- The moving half of a robot's waist stop. It hangs under the turret's skirt and strikes a sleeved pin in the base.
- Datum: the waist axis and the skirt's flat underside; mm.
- Pin: its sleeve is 36 across, centred at radius 206. Its top is 4 below the skirt, and the base's surface is 44 below.
- Contact must come at 170° of turn either way from the position opposite the pin.
- Skirt: 10 thick, with two 9 holes at radius 201, 9 either side of the centre line. Each has a round recess from below, 12 across and 5.2 deep. Screw heads can only go on top. Inward of the dog, the turret's round collar, 186 in radius, comes down 17 below the skirt's underside.
- Load: 45 kN sideways in a runaway, which is rare.
- Workshop air with oil mist.
- Yearly need: 400.

Contact at 170° fixes the width. The pin is then 206 × sin 10° = 36 mm from the dog's middle; less the sleeve's 18 mm, the dog needs a half width of 18 mm. It is a block 36 mm wide, 30 mm deep and 18 mm high. That height overlaps the pin by 14 mm and stays 26 mm above the base.

Two M8 screws alone should not take 45 kN in shear. Each passes through a hardened dowel bush of 12 mm, half in the skirt and half in a 5 mm deep seat in the dog. A 0.6 mm chamfer at each seat's mouth leaves 4.4 mm to bear, so the bushes press on the dog with 45,000 / (2 × 12 × 4.4) = 426 N/mm². That is above the yield of untreated C45, so the seats may give a little and are checked after a full blow.

The blow also tips the dog. As the pin bends away, it bears on the dog's lower edge, 18 mm below the skirt: 45 kN × 18 mm = 810 N m. The dog tilts about its far top edge, which is 9 and 27 mm from the screws, and pulls the farther one with 810,000 × 27 / (9² + 27²) = 27,000 N. An M8 of class 8.8 has a proof load of only 21 kN, so both screws must be class 12.9, with 35 kN.

The threads begin below the seats and go right through. The block is milled from C45 bar, tumbled and blackened.

CAD program (FreeCAD, mm):

```python
"""Stop dog. The origin is on the skirt's underside, 203 from the waist axis; x points away from that axis, and z up."""

import FreeCAD as App
import Part
from FreeCAD import Vector

LEAD_IN = 0.6                          # chamfer at the mouth of every seat
TIGHT = 0.02                           # the dowel bushes are pressed into the dog by this much

DOG = (30, 36, 18)
DOG_SCREWS = [(-2, -9), (-2, 9)]
DOG_SCREW_SIZE = 8                     # Threads are plain, at the major diameter.
DOG_BUSH = (12, 8.5, 10)           # a hardened dowel bush round each screw, half in the dog and half in the skirt, takes the blow

length, width, height = DOG
dog = Part.makeBox(length, width, height, Vector(-length / 2, -width / 2, -height))
upright = [e for e in dog.Edges if e.BoundBox.ZLength > height / 2]
dog = dog.makeFillet(2, upright)

seat_radius = (DOG_BUSH[0] - TIGHT) / 2
seat_depth = DOG_BUSH[2] / 2
for x, y in DOG_SCREWS:
    # dowel bush
    dog = dog.cut(Part.makeCylinder(seat_radius, seat_depth, Vector(x, y, -seat_depth)))
    dog = dog.cut(Part.makeCone(seat_radius, seat_radius + LEAD_IN, LEAD_IN, Vector(x, y, -LEAD_IN)))
    # stop dog screw, tapped through
    dog = dog.cut(Part.makeCylinder(DOG_SCREW_SIZE / 2, height, Vector(x, y, -height)))

result = dog.removeSplitter()
Part.show(result)
```
